Riders set the closing damping with this knob, often in wet gloves, and read the setting from it. It fits over a round boss, 17.8 mm across. From the boss's end face, outward positive:
- A 2.94 mm stem stands out to +6 mm. It turns with the knob on a 0.7 mm pitch thread, and the knob must grip it in any position.
- A fixed 2 mm pin stands out to +2 mm, 5.8 mm off the axis, at 285 degrees.
- Two sprung 3 mm balls look out of the boss's side at −2.9 mm, at 0 and 168 degrees. They can be pushed in flush, and should click together.
- A fixed hexagon begins at −6.8 mm.

The knob turns 144 degrees each way from the middle, with at least 10 clicks, and must stop firmly at both ends against a twist of 1.5 N m. Rain and salt. 1,500 a year.

The knob is turned from 6061-T6 bar, milled and anodised black: 25 mm across, with six notches for wet gloves.

Both balls must drop in together, so the click angle has to divide 168 degrees. I take 24: fifteen grooves, of which the 288 degrees of travel use 12 clicks. Each is 0.45 mm deep in the 18 mm recess, with a tick on the band outside. Ticks all alike, with nothing fixed to point to them, wouldn't show the setting. So the thirteen in use get numbers, lasered after anodising: from 0 at −144 degrees to 12 at 144, with the 6 at 0 degrees, so that screwing the knob in counts up. They are 1.8 mm high, to fit the 2 mm belt between the band's bevel and the notches. The laser only bleaches the dye, and leaves the oxide whole against the salt. I ask the hexagon's designer for a lasered line to read them against, 1 mm wide like the ticks, across the hexagon's side at 0 degrees.

The fixed pin runs in an arc-shaped groove whose ends are the stops. At 1.5 N m it pushes with 260 N. With the knob screwed right out, 1 mm of pin is still engaged, so the groove's end bears about 130 MPa.

An M3 set screw grips the stem. It sits at 105 degrees, opposite the pin, in the web between the groove's ends, and comes out between two notches. The lower face leaves 1.3 mm to the hexagon, of which the thread uses 0.28 mm.

CAD program (FreeCAD, mm):

```python
"""Knob. Z = 0 is its lower face, 5.5 mm below the boss's end face at the middle setting.
KNOB_Z, GRUB_Z and STEM_TOP count from a level 9.5 mm below that end face."""

from math import cos, degrees, radians, sin, sqrt

import FreeCAD as App
import Part
from FreeCAD import Vector

SLIP = 0.2
EDGE = 0.5
BALL = 3
CLICK = 0.45
TICK_W, TICK_DEPTH, TICK_L = 1, 0.3, 3.5
LOBES = 6
SCALLOP_R = 1
KNOB_Z, KNOB_D, KNOB_BAND, KNOB_BAND_H, KNOB_H, KNOB_DOME, KNOB_CLICKS = 4, 25, 24, 4, 12.3, 1, 15
KNOB_SCALLOP = dict(d=KNOB_D, depth=1.5, cutter=4, span=21, z=7, first=15)
BOSS_D = 17.8
KNOB_RECESS = 6.2
STEM_D = 3  # the bore for the stem, which is 0.06 mm thinner
STEM_TOP = 15.5
GRUB_D = 3
GRUB_Z = 13.2
GRUB_ANGLE = 105
GRUB_CLEAR = 3.4
GRUB_THREAD_L, GRUB_RUN_OUT = 2 * GRUB_D, STEM_D / 2  # tapped next to the stem only, and the tap runs out in the stem's bore
GRUB_THREAD_R = STEM_D / 2 + GRUB_THREAD_L
KNOB_TURN = 144  # each way, between the ends of a groove that runs over a pin
STOP_PIN_D = 2
STOP_R, STOP_ANGLE, STOP_GROOVE_W, STOP_GROOVE_Z = 5.8, GRUB_ANGLE + 180, 2.8, 8.2
STOP_SPAN = 2 * (KNOB_TURN - degrees((STOP_GROOVE_W - STOP_PIN_D) / 2 / STOP_R))
KNOB_BALL_R = (BOSS_D + SLIP - BALL) / 2 + CLICK


def polar(r, angle, along=0):
    """The point at that radius and angle, moved along the tangent."""
    a = radians(angle)
    return Vector(r * cos(a) - along * sin(a), r * sin(a) + along * cos(a), 0)


def slot_arc(z, r, start, span, width, height):
    """A round-ended slot along an arc about Z, extruded up from z."""
    inner, outer = r - width / 2, r + width / 2
    middle, end = start + span / 2, start + span
    arcs = [
        Part.Arc(polar(inner, start), polar(inner, middle), polar(inner, end)),
        Part.Arc(polar(inner, end), polar(r, end, width / 2), polar(outer, end)),
        Part.Arc(polar(outer, end), polar(outer, middle), polar(outer, start)),
        Part.Arc(polar(outer, start), polar(r, start, -width / 2), polar(inner, start)),
    ]
    face = Part.Face(Part.Wire([arc.toShape() for arc in arcs]))
    return face.extrude(Vector(0, 0, height)).translated(Vector(0, 0, z))


def radial(z, angle, r, d, length):
    """A cylinder on the radius at that angle, pointing outward from r."""
    cylinder = Part.makeCylinder(d / 2, length)
    cylinder.Placement = App.Placement(polar(r, angle) + Vector(0, 0, z), App.Rotation(angle, 90, 0))
    return cylinder


def scallops(body, d, depth, cutter, span, z, first):
    """Grip pockets round the rim, open upward from z."""
    pocket = slot_arc(z, (d + cutter) / 2 - depth, first - span / 2, span, cutter, d)
    floor = min(pocket.Faces, key=lambda face: face.CenterOfMass.z)
    pocket = pocket.makeFillet(SCALLOP_R, floor.Edges)
    for i in range(LOBES):
        body = body.cut(pocket.rotated(Vector(0, 0, 0), Vector(0, 0, 1), i * 360 / LOBES))
    return body


def clicks(body, band, ball_r, count, depth):
    """Detent grooves in the bore, and on the band a tick for each."""
    angles = [i * 360 / count for i in range(count)]
    tick_r = (band + TICK_W) / 2 - TICK_DEPTH
    grooves = [Part.makeCylinder(BALL / 2, depth, polar(ball_r, angle)) for angle in angles]
    ticks = [Part.makeCylinder(TICK_W / 2, TICK_L, polar(tick_r, angle)) for angle in angles]
    return body.cut(grooves).cut(ticks)


RIM_R = KNOB_D / 2 - EDGE
DOME_R = (RIM_R**2 + KNOB_DOME**2) / (2 * KNOB_DOME)
DOME_MID = Vector(RIM_R / 2, 0, KNOB_H + KNOB_DOME - DOME_R + sqrt(DOME_R**2 - (RIM_R / 2) ** 2))
BORE_R = (BOSS_D + SLIP) / 2
BORE_TOP = STEM_TOP - KNOB_Z + EDGE

rim = Vector(RIM_R, 0, KNOB_H)
top = Vector(0, 0, KNOB_H + KNOB_DOME)
outside = Part.makePolygon([
    Vector(BORE_R, 0, EDGE),
    Vector(BORE_R + EDGE, 0, 0),
    Vector(KNOB_BAND / 2 - EDGE, 0, 0),
    Vector(KNOB_BAND / 2, 0, EDGE),
    Vector(KNOB_BAND / 2, 0, KNOB_BAND_H),
    Vector(KNOB_D / 2, 0, KNOB_BAND_H + 1),
    Vector(KNOB_D / 2, 0, KNOB_H - EDGE),
    rim,
])
dome = Part.Arc(rim, DOME_MID, top).toShape()
inside = Part.makePolygon([
    top,
    Vector(0, 0, BORE_TOP),
    Vector(STEM_D / 2, 0, BORE_TOP),
    Vector(STEM_D / 2, 0, KNOB_RECESS),
    Vector(BORE_R, 0, KNOB_RECESS),
    Vector(BORE_R, 0, EDGE),
])
profile = Part.Face(Part.Wire(outside.Edges + [dome] + inside.Edges))
knob = profile.revolve(Vector(0, 0, 0), Vector(0, 0, 1), 360)
knob = scallops(knob, **KNOB_SCALLOP)
# numbers are lasered above the ticks, from 0 at -144 degrees to 12 at 144
knob = clicks(knob, KNOB_BAND, KNOB_BALL_R, KNOB_CLICKS, KNOB_RECESS - 1)

# groove for the stop pin
knob = knob.cut(slot_arc(0, STOP_R, STOP_ANGLE - STOP_SPAN / 2, STOP_SPAN, STOP_GROOVE_W, STOP_GROOVE_Z))

# for the set screw
grub_mouth = radial(GRUB_Z - KNOB_Z, GRUB_ANGLE, GRUB_THREAD_R, GRUB_CLEAR, KNOB_D / 2 - GRUB_THREAD_R)
grub_thread = radial(GRUB_Z - KNOB_Z, GRUB_ANGLE, STEM_D / 2 - GRUB_RUN_OUT, GRUB_D, GRUB_THREAD_L + GRUB_RUN_OUT)
knob = knob.cut(grub_mouth)
knob = knob.cut(grub_thread)

result = knob.removeSplitter()
Part.show(result)
```
